Three geared servos on a cutting machine each drive a spur pinion on a keyed shaft that points down. Something must keep the pinion from sliding off. One part should serve both pinion sizes.

- Shafts: 32 mm with a keyway reaching 19.3 mm from the axis, and 22 mm with one reaching 13.8 mm. Each has an M8 thread in its end, and the end lies 1 mm inside the pinion's face.
- Pinion: 30 teeth, module 2, root diameter 55 mm, mass about 1 kg.
- The rack's tooth tips pass 28 mm from the axis.
- Below the pinion there are 17 mm free, including the 8 mm head of the M8 screw.
- Load: the pinion's weight and vibration. Spur teeth give no thrust along the shaft.
- 180 a year.

A flat disc with one hole is enough, laser-cut from 4 mm S235 and blackened.

The diameter is 42 mm. Its 21 mm radius covers the larger keyway, which reaches 19.3 mm, so the key cannot drop out. It stays inside the 27.5 mm root radius and clear of the rack's tips at 28 mm. The same disc covers the smaller shaft as well.

The 9 mm hole clears an M8 screw. Because the shaft ends 1 mm inside the pinion, the disc presses on the pinion and not on the shaft.

That gap has a price: full M8 preload would dish a 4 mm disc into it. With only about 1 kg to hold, the screw is tightened lightly and secured with threadlocker. Disc and screw head together take 12 of the 17 mm below.

The model, in CadQuery:

```python
"""Pinion washer."""

import cadquery as cq

CLEAR = {3: 3.4, 4: 4.5, 5: 5.5, 6: 6.6, 8: 9, 10: 11, 12: 13.5}  # ISO 273 clearance holes
PINION_WASHER_D, PINION_WASHER_T, PINION_SCREW = 42, 4, 8


def make_washer(bore, outer, height):
    return cq.Workplane("XY").circle(outer / 2).circle(bore / 2).extrude(height)


result = make_washer(CLEAR[PINION_SCREW], PINION_WASHER_D, PINION_WASHER_T)
```
